Two trains in a robot's wrist each need a short shaft that takes torque from a bevel gear and hands it to a spur idler. One design must serve both. Positions in mm along the shaft, from the axis of the driving bevel gear.

- Bevel gear: bore 20, from 25 to 46, key 6 × 6 × 20; held from the inner end by an M6 screw and washer. A 0.5 shim follows.
- Double-row ball bearing 20 × 37 × 13, from 46.5 to 59.5; it must take thrust both ways.
- Drawn-cup needle bearing for a 15 mm journal, from 92.5 to 104.5.
- Idler, from 71.2 to 92.2: module 1.5, 25°, shift −0.3; 78 teeth at a centre distance of 70.5, or 33 teeth at 36.75.
- Peak torque 60 N m, reversing; oil bath.
- 800 a year.

Both centre distances lead to the same pinion: 2 × 70.5/1.5 − 78 = 16 teeth, and 2 × 36.75/1.5 − 33 = 16. One shaft therefore fits both trains. The root circle is 21.2 mm, too small for a separate pinion on a 20 mm shaft, so the teeth are cut into it. A shift of +0.3 balances the idlers' and thickens the roots.

A collar of 24 mm stops the ball bearing. The M6 screw pulls bevel gear, shim and inner ring against it, which fixes the shaft both ways. Between collar and teeth the neck is 20.5 mm, under the root, so that the hob can run out. Shear is highest beside the keyway: 16 × 60,000/(π × 16.5³) = 68 N/mm².

The key ends 0.25 mm from the shaft's end. A closed slot would leave a skin that breaks off, so the keyway runs out through the end.

The needles run on the shaft itself. 16MnCr5, case-hardened and ground, gives them and the teeth a hard surface.

CAD program (build123d, mm):

```python
"""Side shaft."""

import math
from dataclasses import dataclass
from build123d import *

SNUG = 0.01
TIGHT = 0.02
SHIM = 0.5  # as drawn; the shim is chosen at assembly, to take the play out of the bevel gears
THINNER = {0.8: 0.01, 1: 0.04, 1.25: 0.05, 1.5: 0.05, 2: 0.06, 4: 0.08}


@dataclass(frozen=True)
class Teeth:
    """Involute spur teeth from z0 to z1, the first one on +X."""
    module: float
    count: int
    shift: float
    z0: float
    z1: float
    pressure: float = 20

    @property
    def backlash(self):
        return THINNER[self.module]

    @property
    def pitch_d(self):
        return self.module * self.count

    @property
    def tip_d(self):
        return self.pitch_d + 2 * self.module * (1 + self.shift)


def polar(r, angle, about=(0, 0)):
    return about[0] + r * math.cos(math.radians(angle)), about[1] + r * math.sin(math.radians(angle))


def heading(a, b):
    return math.degrees(math.atan2(b[1] - a[1], b[0] - a[0]))


BEARINGS = {
    "32924": ("taper roller", 120, 165, 29, 1780), "32916": ("taper roller", 80, 110, 20, 540), "32910": ("taper roller", 50, 72, 15, 190),
    "32008": ("taper roller", 40, 68, 19, 270), "32006": ("taper roller", 30, 55, 17, 170), "30204": ("taper roller", 20, 47, 15.25, 125),
    "61830": ("sealed ball", 150, 190, 20, 1400), "6009": ("sealed ball", 45, 75, 16, 245), "61907": ("sealed ball", 35, 55, 10, 80),
    "61904": ("ball", 20, 37, 9, 38), "61804": ("ball", 20, 32, 7, 18), "16101": ("ball", 12, 30, 8, 23), "NKIB5905": ("needle and angular contact ball", 25, 42, 25, 134),
    "3904": ("double row angular contact", 20, 37, 13, 52), "BS2-2205": ("sealed spherical roller", 25, 52, 23, 210), "NJ202": ("cylindrical roller", 15, 35, 11, 48),
}
NEEDLE_CUPS = {"HK1512": (15, 21, 12, 11), "HK2012": (20, 26, 12, 14), "HK2020": (20, 26, 20, 24)}
KEYS = {"10x8x25": (10, 8, 25, 5), "8x7x20": (8, 7, 20, 4), "8x7x40": (8, 7, 40, 4), "22x14x22": (22, 14, 22, 9), "6x6x16": (6, 6, 16, 3.5), "6x6x20": (6, 6, 20, 3.5), "5x5x16": (5, 5, 16, 3)}
METRIC = {3: (0.5, 3.4, 6.5, 5.5), 4: (0.7, 4.5, 8, 7), 5: (0.8, 5.5, 10, 8.5), 6: (1, 6.6, 11, 10), 8: (1.25, 9, 15, 13),
          10: (1.5, 11, 18, 16), 12: (1.75, 13.5, 20, 18), 16: (2, 17.5, 26, 24), 20: (2.5, 22, 33, 30)}
SIDE_PINION = Teeth(1.5, 16, 0.3, 71.2, 92.2, 25)
LARGE_IDLER = Teeth(1.5, 78, -0.3, 71.2, 92.2, 25)
MITRE_FRONT = 25
MITRE_BACK = 46
MITRE_BORE = 20


def point(axis, u, v, w):
    return Vector({"X": (w, u, v), "Y": (u, w, v), "Z": (u, v, w)}[axis])


def station(axis, at, level, way=1):
    """A place on a line along the axis, its Z pointing that way."""
    return Location(Plane(point(axis, *at, level), x_dir=point(axis, 1, 0, 0), z_dir=point(axis, 0, 0, math.copysign(1, way))))


def corners(points):
    """The outline through these corners (u, v, radius)."""
    if sum(a[0] * b[1] - a[1] * b[0] for a, b in zip(points, points[1:] + points[:1])) < 0:
        points = points[::-1]
    outline = []
    for before, (u, v, r), after in zip(points[-1:] + points[:-1], points, points[1:] + points[:1]):
        turn = (heading((u, v), after) - heading(before, (u, v)) + 180) % 360 - 180
        centre = polar(r / math.cos(math.radians(turn / 2)), heading(before, (u, v)) + turn / 2 + math.copysign(90, turn), (u, v))
        outline.append((*centre, math.copysign(r, turn)))
    return outline


def box_of(u0, u1, v0, v1, r=0):
    return corners([(u0, v0, r), (u1, v0, r), (u1, v1, r), (u0, v1, r)])


def arcs_of(outline):
    """For each circle that the outline runs round: centre, radius, and the direction and sweep of the outline's normal on it."""
    if len(outline) == 1:
        return [(outline[0][:2], outline[0][2], 0, 360)]
    normals = [heading(a, b) - 90 + math.degrees(math.asin((a[2] - b[2]) / math.dist(a[:2], b[:2]))) for a, b in zip(outline, outline[1:] + outline[:1])]
    return [(c[:2], c[2], a, (b - a) % 360 if c[2] >= 0 else -((a - b) % 360)) for c, a, b in zip(outline, normals[-1:] + normals[:-1], normals)]


def sketch_of(outline, flip=1):
    """The outline as a face in XY; flip = -1 mirrors v."""
    if len(outline) == 1:
        u, v, r = outline[0]
        return Face(Wire([Edge.make_circle(r, Plane((u, flip * v, 0)))]))
    bends = [[Vector(u, flip * v) for u, v in (polar(r, a + k * sweep / 2, c) for k in range(3))] for c, r, a, sweep in arcs_of(outline)]
    edges = []
    for bend, following in zip(bends, bends[1:] + bends[:1]):
        if (bend[0] - bend[2]).length > 1e-4:
            edges.append(Edge.make_three_point_arc(*bend))
        if (bend[2] - following[0]).length > 1e-4:
            edges.append(Edge.make_line(bend[2], following[0]))
    face = Face(Wire(edges))
    return face if face.normal_at().Z > 0 else Face(Wire([e.reversed() for e in edges[::-1]]))


def prism(axis, outline, start, end, draft=0, edge=0):
    """The outline drawn out from start to end, narrowing by the draft, with its far edge rounded."""
    place, height = station(axis, (0, 0), start, end - start), abs(end - start)
    face = sketch_of(outline, round(Plane(place).y_dir.dot(point(axis, 0, 1, 0))))
    solid = Solid.extrude_taper(face, Vector(0, 0, height), draft) if draft else Solid.extrude(face, Vector(0, 0, height))
    if edge:
        solid = solid.fillet(edge, solid.faces().sort_by(Axis.Z)[-1].edges())
    return solid.moved(place)


def pad(axis, outline, start, end, draft=0, edge=0, mode=Mode.ADD):
    add(prism(axis, outline, start, end, draft, edge), mode=mode)


def hollow(axis, outline, start, end, draft=0, edge=0):
    pad(axis, outline, start, end, draft, edge, Mode.SUBTRACT)


def rib(a, b, thick):
    return [(*a, thick / 2), (*b, thick / 2)]


def steps(start, *lands):
    """A stepped line (r, z) from z = start; each land is (diameter, the z at which it ends)."""
    ends = [start, *(z for _, z in lands)]
    return [(d / 2, z) for (d, z1), z0 in zip(lands, ends) for z in (z0, z1)]


def lathe(outside, inside=None, lead=0.5):
    """The half section between two lines (r, z) that run the same way, with a lead-in chamfer on each square outer corner."""
    line = [*outside, *(inside or [(0, outside[0][1]), (0, outside[-1][1])])[::-1]]
    line = [p for p, q in zip(line, line[1:] + line[:1]) if math.dist(p, q) > 1e-6]
    section = []
    for before, here, after in zip(line[-1:] + line[:-1], line, line[1:] + line[:1]):
        square = abs((heading(here, after) - heading(before, here)) % 360 - 90) < 1
        if lead and square and here[0] > 0 and min(math.dist(here, before), math.dist(here, after)) > 2.2 * lead:
            section += [polar(lead, heading(here, before), here), polar(lead, heading(here, after), here)]
        else:
            section.append(here)
    return section


def revolved(section):
    return Solid.revolve(Face(Wire.make_polygon([(max(r, 0), 0, z) for r, z in section])), 360, Axis.Z)


def spin(section, place=Location(), mode=Mode.ADD):
    add(revolved(section).moved(place), mode=mode)


@dataclass
class Drilled:
    """A hole from top to bottom along the axis. kind: "through", "blind", "tap" (blind), "tap through", "ream" (blind) or "ream through".
    head: (diameter, level of its floor) of a counterbore; sink: diameter of a 90 degree countersink."""
    axis: str
    at: tuple
    top: float
    bottom: float
    d: float
    kind: str = "through"
    head: tuple = None
    sink: float = 0
    fine: float = None

    @property
    def pitch(self):
        return self.fine or METRIC[self.d][0]

    @property
    def way(self):
        return math.copysign(1, self.top - self.bottom)

    @property
    def drill_d(self):
        if "tap" in self.kind:
            return round(self.d - self.pitch + 0.01, 1)
        return self.d - (0.2 if self.d < 13 else 0.5) if "ream" in self.kind else self.d

    @property
    def drill_depth(self):
        """How deep the drill's full diameter goes."""
        return abs(self.top - self.bottom) + (3 * self.pitch if self.kind == "tap" else 1.5 if self.kind == "ream" else 0)

    @property
    def seat(self):
        """Where a screw's head bears."""
        return station(self.axis, self.at, self.head[1] if self.head else self.top, self.way)

    @property
    def far_seat(self):
        """The same, for a screw that goes in from the other end."""
        return station(self.axis, self.at, self.bottom, -self.way)

    def solid(self):
        r, depth = self.d / 2, abs(self.top - self.bottom)
        if self.head:
            line = [(self.head[0] / 2, 0), *((x, -abs(self.top - self.head[1])) for x in (self.head[0] / 2, r))]
        else:
            line = [(self.sink / 2, 0), (r, r - self.sink / 2)] if self.sink else [(r, 0)]
        line.append((r, -depth))
        if self.kind in ("tap", "ream"):
            line += [(self.drill_d / 2, -depth), (self.drill_d / 2, -self.drill_depth)]
        tip = 0 if "through" in self.kind else 0.3 * self.drill_d
        return revolved([(0, 0), *line, (0, -self.drill_depth - tip)]).moved(station(self.axis, self.at, self.top, self.way))


@dataclass
class Milled:
    """All that lies inside the outline and outside the island, from top to bottom; without an outline, the whole face.
    fit: a seat or spigot that gets a finish pass; mouth: the level of a bore's lead-in chamfer; groove_in: the bore in whose wall it is a groove."""
    axis: str
    top: float
    bottom: float
    outline: list = None
    island: list = None
    fit: bool = False
    mouth: float = None
    groove_in: float = None

    @property
    def way(self):
        return math.copysign(1, self.top - self.bottom)

    def solid(self):
        if self.mouth is not None:
            (u, v, r), lip, depth = self.outline[0], abs(self.top - self.mouth), abs(self.top - self.bottom)
            line = [(0, 0), (r + LEAD_IN, 0), *[(r + LEAD_IN, -lip)] * bool(lip), (r, -lip - LEAD_IN), (r, -depth), (0, -depth)]
            return revolved(line).moved(station(self.axis, (u, v), self.top, self.way))
        room = prism(self.axis, self.outline or box_of(-1500, 1500, -1500, 1500), self.top, self.bottom)
        return room.cut(prism(self.axis, self.island, self.top + self.way, self.bottom - self.way)) if self.island else room


LEAD_IN = 0.5


def tapped(axis, places, size, top, bottom, kind="tap"):
    return [Drilled(axis, at[:2], top, bottom, size, kind) for at in places]


def square_ended(key):
    return KEYS[key][2] <= KEYS[key][0]


def keyway(key, shaft_d, middle, run_out=0):
    """The keyway, P9, in a shaft along Z, on its +X side; run_out opens it toward -Z."""
    width, height, length, deep = KEYS[key]
    if square_ended(key):
        return Milled("X", shaft_d / 2 - deep + height, shaft_d / 2 - deep, box_of((TIGHT - width) / 2, (width - TIGHT) / 2, middle - length / 2 - 5, middle + length / 2 + 5, 5), fit=True)
    return Milled("X", shaft_d / 2 + 0.1, shaft_d / 2 - deep, rib((0, middle - (length - width) / 2 - run_out), (0, middle + (length - width) / 2), width - TIGHT), fit=True)


def keyway_top(key, bore):
    return bore / 2 + KEYS[key][1] - KEYS[key][3] + 0.3


def broach(key, bore, z0, z1):
    hollow("Z", box_of(0, keyway_top(key, bore), -KEYS[key][0] / 2, KEYS[key][0] / 2), z0, z1)


def machine(cuts):
    for cut in cuts:
        if isinstance(cut, Milled):
            add(cut.solid(), mode=Mode.SUBTRACT)
    if holes := [cut.solid() for cut in cuts if isinstance(cut, Drilled)]:
        add(holes, mode=Mode.SUBTRACT)


def involute(angle):
    return math.tan(angle) - angle


def half_gap(r, module, count, pressure, thinner):
    """Half the angle, in radians, between two teeth at radius r; thinner comes off each tooth at the pitch circle."""
    base = module * count / 2 * math.cos(pressure)
    return math.pi / 2 / count + thinner / (module * count) - involute(pressure) + involute(math.acos(min(1, base / r)))


def hob(teeth):
    """Cuts the gaps between the teeth."""
    pressure, tip = math.radians(teeth.pressure), teeth.tip_d / 2
    root, thinner = tip - 2.25 * teeth.module, teeth.backlash - 2 * teeth.shift * teeth.module * math.tan(pressure)
    low = max(root, teeth.pitch_d / 2 * math.cos(pressure))
    count = 4 if teeth.count < 40 else 2
    radii = [low + (tip + 0.1 - low) * k / count for k in range(count + 1)]
    corner = teeth.module * (math.pi / 4 - 1.25 * math.tan(pressure)) + teeth.backlash / 2

    def half_angle(r):
        """Below the involute, the hob's corner leaves a fillet."""
        flank = half_gap(r, teeth.module, teeth.count, pressure, thinner)
        return flank if r >= low else min(flank, math.acos(root / r) + 2 * (corner - math.sqrt(r**2 - root**2)) / teeth.pitch_d)

    edges, feet, tops = [], [], []
    for side in (1, -1):
        at = lambda r: Vector(*polar(r, 180 / teeth.count + side * math.degrees(half_angle(r))), teeth.z0)
        edges += [Edge.make_three_point_arc(*map(at, radii[k:k + 3])) for k in range(0, count, 2)]
        if low - root > 0.05:
            edges.append(Edge.make_three_point_arc(at(root), at((root + low) / 2), at(low)))
        feet.append(at(root if low - root > 0.05 else low))
        tops.append(at(radii[-1]))
    beyond = Vector(*polar(tip + teeth.module, 180 / teeth.count), teeth.z0)
    gap = Face(Wire([*edges, Edge.make_line(*feet), *(Edge.make_line(top, beyond) for top in tops)]))
    with PolarLocations(0, teeth.count):
        add(Solid.extrude(gap, Vector(0, 0, teeth.z1 - teeth.z0)), mode=Mode.SUBTRACT)


def width_of(bearing):
    return BEARINGS[bearing][3]


def blank_of(teeth):
    """The land that the hob cuts."""
    return teeth.tip_d, teeth.z1


MITRE_KEY = "6x6x20", MITRE_BORE, (MITRE_FRONT + 0.5 + MITRE_BACK) / 2
SIDE_BEARING_Z = MITRE_BACK + SHIM
SIDE_COLLAR = SIDE_BEARING_Z + width_of("3904")
SIDE_CEILING = LARGE_IDLER.z1 + 0.3
SIDE_JOURNAL_END = SIDE_CEILING + NEEDLE_CUPS["HK1512"][2]
SIDE_SHAFT = lathe(steps(MITRE_FRONT + 0.5, (MITRE_BORE + SNUG, SIDE_COLLAR), (24, SIDE_COLLAR + 2), (20.5, SIDE_PINION.z0), blank_of(SIDE_PINION), (NEEDLE_CUPS["HK1512"][0] - SNUG, SIDE_JOURNAL_END - 0.5)))
SIDE_SHAFT_CUTS = [keyway(*MITRE_KEY, run_out=6), *tapped("Z", [(0, 0)], 6, MITRE_FRONT + 0.5, MITRE_FRONT + 15)]
section = SIDE_SHAFT
cuts = SIDE_SHAFT_CUTS
teeth = SIDE_PINION
hub = None

with BuildPart() as piece:
    spin(section)
    machine(cuts)
    if hub:
        broach(*hub, min(z for _, z in section), max(z for _, z in section))
    if teeth:
        hob(teeth)

result = piece.part
```
